When someone drags our chest of drawers over carpet, the front legs try to swing away from the rail between them. Please design the piece that ties each leg to the rail's underside; we need 40,000 a year.

Take the inner corner where leg and rail meet as datum. The leg is 32 mm square and starts to taper 37 below the corner. The rail is 24 thick, flush with the leg's front, so its rear face lies 8 behind the leg's centre line. A dowel fills the first 20 mm of the rail's end, and a cam bore lies above it up to 42 along; keep screws at least 35 from the leg and no more than 16 deep. Nothing may hang lower than 30, because a vacuum head passes beneath.

The drag is 55 N at the foot. The rail's own joint takes half the moment, which leaves a 100 N pull on this part. Customers fit it with a screwdriver. It can be seen, and the chest's handles are dark.

This is a small angle in large numbers, so I stamp and bend it from 1.52 mm DC01 steel in a progressive die, then powder coat it black.

The leaf on the leg is 28 wide and 19 deep, on the flat above the taper. Two screws 15 apart, 12 below the corner, keep it from turning. The 100 N pull bends the leaf over the 9 mm from the screws to the bend: 900 N mm on a 28 x 1.52 section is about 83 N/mm2, below DC01's yield.

The arm narrows from 28 to 16 mm, centred on the leg, so its rear edge ends level with the rail. It is 66 long, with screws at 40 and 58, past the dowel. All holes are 4.5 mm for 3.5 mm screws, which forgives small drilling errors. The inner bend radius equals the sheet's thickness, the holes stay clear of it, and the outer corners are rounded by 2 mm.

The model, in CadQuery:

```python
"""Bracket. The corner between leg and rail is the y axis: the leaf hangs down, the arm runs along x."""

import cadquery as cq

CLEAR = 4.5
BRACKET_T, BRACKET_W, BRACKET_H, BRACKET_R = 1.52, 28, 19, 2
LEAF_HOLES = [(-7.5, 12), (7.5, 12)]  # across, below the rail
BRACKET_L, BRACKET_NECK, BRACKET_SHOULDER, ARM_HOLES = 66, 16, 5, (40, 58)
ARM_OUTLINE = [(0, BRACKET_W / 2), (BRACKET_SHOULDER, BRACKET_W / 2),
               (BRACKET_SHOULDER + (BRACKET_W - BRACKET_NECK) / 2, BRACKET_NECK / 2), (BRACKET_L, BRACKET_NECK / 2)]

section = (
    cq.Workplane("XZ")
    .polyline([(0, 0), (0, -BRACKET_H), (BRACKET_T, -BRACKET_H), (BRACKET_T, -BRACKET_T), (BRACKET_L, -BRACKET_T), (BRACKET_L, 0)])
    .close()
    .extrude(BRACKET_W / 2, both=True)
    .edges(cq.selectors.NearestToPointSelector((BRACKET_T, 0, -BRACKET_T)))
    .fillet(BRACKET_T)
    .edges(cq.selectors.NearestToPointSelector((0, 0, 0)))
    .fillet(2 * BRACKET_T)
)

plan = (
    cq.Workplane("XY")
    .polyline([(x, -y) for x, y in ARM_OUTLINE] + ARM_OUTLINE[::-1])
    .close()
    .extrude(-BRACKET_H)
    .edges("|Z")
    .edges("not <X")
    .fillet(BRACKET_R)
)

bracket = section.intersect(plan).edges("|X").edges("<Z").fillet(BRACKET_R)

arm_holes = (
    cq.Workplane("XY")
    .pushPoints([(x, 0) for x in ARM_HOLES])
    .circle(CLEAR / 2)
    .extrude(-2 * BRACKET_T)
)
leaf_holes = (
    cq.Workplane("YZ")
    .pushPoints([(y, -down) for y, down in LEAF_HOLES])
    .circle(CLEAR / 2)
    .extrude(2 * BRACKET_T)
)

result = bracket.cut(arm_holes).cut(leaf_holes)
```
